Laboratories connect their own rotary pump to our sputter coater with a standard KF16 clamp and centring ring, so the coater's 20 mm stainless pump tube needs a matching end. The tube has a 2 mm wall and is cut square, with its end 3.2 mm behind the sealing plane; the joint between them is permanent, must hold 0.02 mbar against the outside air, and must leave the 16 mm passage open for 2 L/s. Nothing may stand in the way of the clamp, which closes on the 15° back of the flange, and we need 200 a year.

KF16 settles the outside: 30 mm across, a 3 mm rim, a 15° back, and a recess 17.2 mm wide and 2.5 mm deep for the centring ring. What remains is how to join the tube.

A weld bead behind the flange would lie where the clamp closes. So the tube enters a shallow socket, 20.1 mm wide and 1 mm deep, and butts against a lip. Between the recess's floor and the tube's end that lip is only 3.2 − 2.5 = 0.7 mm thick, thin enough to be fused to the tube from inside. The weld then lies on the vacuum side, and no gap opens into the vacuum.

The back tapers down to 21 mm, just outside the socket, which makes the whole flange 4.2 mm long. I turn it from 304L, which welds to a stainless tube without losing its resistance to rust. The sealing face and its recess are cut together.

CAD program (CadQuery, mm):

```python
"""Pump flange. KF16 socket flange, ISO 2861. Its lip is fused to the tube on the vacuum side, so no bead lies under the clamp."""

from math import radians, tan
import cadquery as cq

KF_D, KF_RIM, KF_RECESS_D, KF_RECESS_H, KF_TAPER = 30, 3, 17.2, 2.5, 15  # KF16 flange, ISO 2861
PIPE_D = 20
PIPE_BORE = 16
KF_EDGE = 0.3
KF_HUB_D, KF_TUBE_STOP = 21, 3.2  # socket for the tube
KF_L = round(KF_RIM + (KF_D - KF_HUB_D) / 2 * tan(radians(KF_TAPER)), 1)
PORT_PLAY = 0.1

flange = (
    cq.Workplane("XZ")
    .polyline([(0, 0), (0, -KF_L), (KF_HUB_D / 2, -KF_L), (KF_D / 2, -KF_RIM), (KF_D / 2, 0)])
    .close()
    .revolve(360, (0, 0, 0), (0, 1, 0))
    .faces("%CYLINDER")
    .edges("%CIRCLE")
    .chamfer(KF_EDGE)
    .faces(">Z")
    .workplane()
    .cboreHole(PIPE_BORE, KF_RECESS_D, KF_RECESS_H)
    .faces("<Z")
    .workplane()
    .hole(PIPE_D + PORT_PLAY, KF_L - KF_TUBE_STOP)
)

result = flange
```
